- Steers a 21 kg battery as it is slid by hand into an orchard robot's bay. One is needed on each side of the battery: 50 a year.
- Datum: middle of the seated battery, on top of the two ledges that carry it. y runs toward the loading door.
- Battery: 215 mm wide in x, 380 long in y, 135 high. Seated, it ends at y = -190 and 190; a stop stands at y = -190.5.
- Each ledge is a flat steel plate from 85 to 140 mm off the centreline, and reaches y = 318.
- The battery enters through an opening whose edges lie 112 mm either side of the centreline, so it may arrive 4.5 mm off centre.
- Braking at 0.3 g presses it sideways with 62 N.
- Damp, dusty air.

The guide has to catch a battery that arrives 4.5 mm to one side, and then hold it closely. I make it a strip of 3 mm S235, laser-cut, bent once and welded upright on the ledge, since the ledge is steel too. It is painted with the frame, against the damp.

Its straight face runs from y = -190 to 282, the whole length of the seated battery and on toward the door. Placed 1 mm off the battery's side, it leaves 2 mm of play in all. Over the last 28 mm it flares outward by 8 mm. Its mouth then stands 116.5 mm from the centreline, beyond the opening's edge at 112, so no corner of the battery can meet the strip's end.

At 25 mm high it guides the battery's foot and leaves the sides free. The 62 N at its top edge bend the 472 mm root with 62 × 25 / 708 = 2 MPa, so the thickness is set by welding and handling.

The part in CadQuery (millimetres):

```python
"""Battery guide. It stands on a ledge, and flares toward the loading door; the battery runs along its face at z = 0.
It is drawn lying down: x is the brief's y, and the guide's height runs along y, from -12.5 to 12.5."""

import math
import cadquery as cq

PLATE_T = 3
BAY_HALF = 318
BATTERY = (215, 380, 135)
GUIDE_H = 25
GUIDE_FLARE = (28, 8)

(run, out), end = GUIDE_FLARE, BAY_HALF - 8
angle = math.atan2(out, run)
start, bend = -BATTERY[1] / 2, end - run
inner_bend = bend - PLATE_T * math.tan(angle / 2)

guide = (
    cq.Workplane("XZ")
    .polyline([
        (start, 0),
        (bend, 0),
        (end, -out),
        (end - PLATE_T * math.sin(angle), -out - PLATE_T * math.cos(angle)),
        (inner_bend, -PLATE_T),
        (start, -PLATE_T),
    ])
    .close()
    .extrude(GUIDE_H / 2, both=True)
)

# Sheet metal bend: the inside radius is the sheet's thickness
guide = guide.edges(cq.selectors.NearestToPointSelector((bend, 0, 0))).fillet(2 * PLATE_T)
guide = guide.edges(cq.selectors.NearestToPointSelector((inner_bend, 0, -PLATE_T))).fillet(PLATE_T)

result = guide
```
